Two of these blades make one anticlockwise rotor, seen from above, on a 172 g quadcopter. Each hangs on a 3.4 mm post, 6.2 mm from the rotor axis, in a gap 2.8 mm high between hub and link, and swings out by itself when the rotor turns. The pair should lift 0.42 N at about 5,050 rpm on 5.6 mN m, and run up to 6,400 rpm. The next rotor's axis is 144 mm away, with a rotor of the same size, and the motor housing under the blades has its top 4.5 mm below the floor of the gap. Blades hit grass and furniture, and owners replace them. We need 400,000 a year.

Lift on little torque wants the largest circle that fits. With its tip 60.8 mm from the pivot, the blade sweeps a radius of 67 mm, and neighbouring circles keep about 10 mm apart. Nylon bends and recovers where a stiffer plastic would snap, and moulding gives the twisted shape in one shot.

The chord is widest, 18 mm, about 18 mm from the pivot, and narrows to about 10 mm at the tip. Pitch falls from about 20° to 14°, because the tip meets the air faster. The section is cambered, 1.2 mm thick near the root and 0.9 mm at the tip, with 0.6 mm edges that fill in the mould. The lowest edge stays 1.2 mm above the height of the motor housing.

The root is an eye 6.2 mm wide and 2.6 mm thick with a 3.6 mm bore. That gives 0.2 mm of play both ways, so the blade swings freely.

The quadcopter's clockwise rotors carry this blade's mirror image on the same posts, and an owner who mixes them up gets a rotor that doesn't lift properly, so the craft tips over at take-off. Without a mark, only the twist tells the two apart. So a letter B, 3 mm high and raised 0.2 mm, stands on the upper face 12 mm from the pivot, where it clears the link and can be read with the blade fitted. The owner fits a new blade with the same letter as the old one. The designer of the clockwise blade is asked for a letter A of the same size in the same place, because a plain mirror image of this model would carry the B backwards.

The model, in CadQuery:

```python
"""Blade B. Turns anticlockwise, seen from above; the origin is on its pivot's axis, 22 mm below the floor of the gap."""

import cadquery as cq

HUB_PLATE = 20.3
HUB_SEAT = 22
HUB_TOP = 24.8
POST_D = 3.4
POST_PLAY = 0.2
END_PLAY = 0.1
LINK_TOP = 27
ROOT_D, ROOT_REACH, BLADE_TIP = 6.2, 4.1, 60.8
BLADE_ROWS = [(0.8, 2.2, -2.2, 23.6, 23.4, 0, 1.2), (6.4, 5.7, -5.2, 24.1, 21.7, 0.1, 1.2), (12, 7.5, -7.8, 25, 19.7, 0.6, 1.2), (17.6, 7.7, -9.4, 25.1, 19, 1, 1.15),
              (23.2, 7.3, -9.1, 24.9, 19.1, 1, 1.1), (28.8, 6.9, -8.5, 24.6, 19.3, 0.9, 1.1), (34.4, 6.5, -7.9, 24.3, 19.5, 0.85, 1.05), (40, 6.1, -7.3, 24, 19.7, 0.8, 1),
              (45.6, 5.7, -6.7, 23.7, 19.9, 0.75, 1), (51.2, 5.3, -6.1, 23.4, 20.1, 0.7, 0.95), (56.8, 4.9, -5.5, 23.1, 20.3, 0.65, 0.9), (62.4, 4.5, -4.9, 22.8, 20.5, 0.6, 0.9)]
BLADE_EDGE, BLADE_TIP_RAKE = 0.6, 3
MARK_X, MARK_HEIGHT, MARK_WIDTH, MARK_STROKE, MARK_RISE = 12, 3, 2.2, 0.5, 0.2  # the letter B
MARK_BOWL = (MARK_HEIGHT + MARK_STROKE) / 2


def bowed(start, middle, end):
    return cq.Edge.makeBezier([start, middle * 2 - (start + end) * 0.5, end])


def camber_line(row):
    """Leading edge, crown and trailing edge of a blade's section."""
    x, lead_y, trail_y, lead_z, trail_z, camber, _ = row
    return [cq.Vector(x, lead_y, lead_z), cq.Vector(x, (lead_y + trail_y) / 2, (lead_z + trail_z) / 2 + camber), cq.Vector(x, trail_y, trail_z)]


sections = []
for row in BLADE_ROWS:
    top, under = ([point + cq.Vector(0, 0, side * thick / 2) for point, thick in zip(camber_line(row), (BLADE_EDGE, row[6], BLADE_EDGE))] for side in (1, -1))
    sections.append(cq.Wire.assembleEdges([bowed(*top), cq.Edge.makeLine(top[2], under[2]), bowed(*under[::-1]), cq.Edge.makeLine(under[0], top[0])]))

tip = (
    cq.Workplane("XY")
    .moveTo(BLADE_TIP - BLADE_TIP_RAKE - 1, 6)
    .threePointArc((BLADE_TIP - 0.5, 0), (BLADE_TIP, -7))
    .lineTo(BLADE_TIP + 5, -7)
    .lineTo(BLADE_TIP + 5, 6)
    .close()
    .extrude(LINK_TOP)
)
root = (
    cq.Workplane("XY", origin=(0, 0, HUB_SEAT + END_PLAY))
    .center(ROOT_REACH / 2, 0)
    .slot2D(ROOT_REACH + ROOT_D, ROOT_D)
    .extrude(HUB_TOP - HUB_SEAT - 2 * END_PLAY)
)
bore = cq.Workplane("XY", origin=(0, 0, HUB_PLATE)).circle((POST_D + POST_PLAY) / 2).extrude(LINK_TOP - HUB_PLATE)
blade = cq.Workplane(obj=cq.Solid.makeLoft(sections)).cut(tip).union(root).cut(bore)

# tells the blade from its mirror image, and follows the upper face
bowls = [(MARK_X, side * (MARK_HEIGHT - MARK_BOWL) / 2) for side in (-1, 1)]
letter = (
    cq.Sketch()
    .push([(MARK_X - MARK_WIDTH / 4, 0)])
    .rect(MARK_WIDTH / 2, MARK_HEIGHT)
    .reset()
    .push(bowls)
    .slot(MARK_WIDTH - MARK_BOWL, MARK_BOWL)
    .slot(MARK_WIDTH - MARK_BOWL, MARK_BOWL - 2 * MARK_STROKE, mode="s")
    .reset()
    .clean()
)
mark = cq.Workplane("XY").placeSketch(letter).extrude(LINK_TOP).intersect(blade.translate((0, 0, MARK_RISE)))

result = blade.union(mark)
```
